When the wearer turns a knob by 60° clockwise, this part must draw two ratchet pawls inward by 2 mm and leave them there. Seen from the knob, positions count from the shaft's axis and from the floor of the room. The room is 31.2 mm across and 3.8 mm high, with a bay out to 21.3 mm radius between 22° and 158°. The pawls' 3.6 mm pins stand at 228° and 312° on an 11.5 mm radius and reach down to 1.4 mm. Springs pull each outward with 2.3 N, rising to 4.1. The shaft is 4.5 mm with flats 2.5 mm apart at 73.5°; its end is 1.2 mm up. Round the shaft, a 9.3 mm bore leads up through the room's roof. A spool turns above 6.5 mm. A sprung 3 mm ball presses down at 90° on a 19 mm radius and should hold both end positions. The bay's ends may serve as stops. 30 a year, greased.

Both pins are pulled outward, so only an outer rim has to guide them. I give the cam an open pocket, which cannot pinch a pin. Its rim lies at 13.6 mm radius at rest, 0.3 mm clear of the pins. It runs in to 11.3 mm over 50°, and the last 10° are a dwell, so the springs cannot push the cam back.

The disc is 30.6 mm across and 3.5 thick, with a 1.1 mm floor under the pins. A lug of 21 mm radius reaches into the bay. Its ends stop the turn after 60°, and two dimples in it, 60° apart, catch the ball.

A 9 mm hub rises to 6.2 mm for 5 mm of grip on the shaft's flats. Nylon powder prints these curves without supports, in PA12 that slides well on its greased neighbours.

CAD program (CadQuery, mm):

```python
"""Release cam. : turned clockwise, the rim of its pocket draws both pawls in and ends in a dwell. The detent's ball rides on the lug."""

import math
import cadquery as cq

PLAY = 0.3
SLIDE = 0.4
LEAD_IN = 0.4
FOOT_D = 9
FOOT_Z = 6.5
SHAFT_D = 4.5
SHAFT_W = 2.5
SKIRT_TOP = 10.3
CAM_Z, CAM_T, CAM_FLOOR, CAM_R, CAM_RAMP, RELEASE = 0, 3.5, 1.1, 15.3, 50, 60
CAM_TOP, CAM_LUG_R, CAM_LUG_OVER = FOOT_Z - PLAY, 21, 8
PAWL_LIFT = 2
PAWL_ANGLES = (228, 312)
PAWL_PIN, PAWL_PIN_D = 11.5, 3.6
WING_TURN = 73.5
SOCKET_PLAY = 0.15
SHAFT_Z = CAM_Z + 1.2
DIMPLE_DEPTH = 1
DIMPLE_SLOPE = 35
DETENT_R, DETENT_ANGLE = 19, 90


def polar(r, angle):
    return r * math.cos(math.radians(angle)), r * math.sin(math.radians(angle))


def dimple():
    """The room of a ball's seat in a face at z = 0."""
    radius = DIMPLE_DEPTH / math.tan(math.radians(DIMPLE_SLOPE))
    return (
        cq.Workplane("XZ")
        .polyline([(0, -DIMPLE_DEPTH), (radius, 0), (0, 0)])
        .close()
        .revolve(360, (0, 0), (0, 1))
    )


def sector(radius, start, end):
    return (
        cq.Workplane("XY", origin=(0, 0, CAM_Z))
        .moveTo(0, 0)
        .lineTo(*polar(radius, start))
        .threePointArc(polar(radius, (start + end) / 2), polar(radius, end))
        .close()
    )


half = PAWL_PIN_D / 2 + SLIDE
outer, inner = PAWL_PIN + PAWL_PIN_D / 2 + PLAY, PAWL_PIN + PAWL_PIN_D / 2 - PAWL_LIFT
ramp = [polar(outer - (outer - inner) * k / 4, CAM_RAMP * k / 4) for k in range(5)]
corner_x, corner_y = polar(half, -45)
lobe = (
    cq.Workplane("XY", origin=(0, 0, CAM_Z + CAM_FLOOR))
    .spline(ramp)
    .lineTo(FOOT_D / 2, -half)
    .lineTo(outer - half, -half)
    .threePointArc((outer - half + corner_x, corner_y), (outer, 0))
    .close()
    .extrude(CAM_T)
)
pocket = cq.Workplane("XY", origin=(0, 0, CAM_Z + CAM_FLOOR)).circle(inner).extrude(CAM_T)
for a in PAWL_ANGLES:
    pocket = pocket.union(lobe.rotate((0, 0, 0), (0, 0, 1), a))

lug = sector(CAM_LUG_R, DETENT_ANGLE - CAM_LUG_OVER, DETENT_ANGLE + RELEASE + CAM_LUG_OVER).extrude(CAM_T)
foot = cq.Workplane("XY", origin=(0, 0, CAM_Z)).circle(FOOT_D / 2).extrude(CAM_TOP - CAM_Z)
cam = (
    cq.Workplane("XY", origin=(0, 0, CAM_Z))
    .circle(CAM_R)
    .extrude(CAM_T)
    .union(lug)
    .cut(pocket)
    .union(foot)
    .faces(">Z")
    .edges()
    .chamfer(LEAD_IN)
)
for a in (0, RELEASE):  # locked and released
    cam = cam.cut(dimple().translate((*polar(DETENT_R, DETENT_ANGLE + a), CAM_Z + CAM_T)))

# socket for the shaft's flats
socket = (
    cq.Workplane("XY", origin=(0, 0, SHAFT_Z))
    .rect(2 * SHAFT_D, SHAFT_W + SOCKET_PLAY)
    .extrude(SKIRT_TOP)
    .rotate((0, 0, 0), (0, 0, 1), WING_TURN)
    .intersect(
        cq.Workplane("XY", origin=(0, 0, SHAFT_Z)).circle((SHAFT_D + SOCKET_PLAY) / 2).extrude(SKIRT_TOP)
    )
)
cam = cam.cut(socket)

result = cam
```
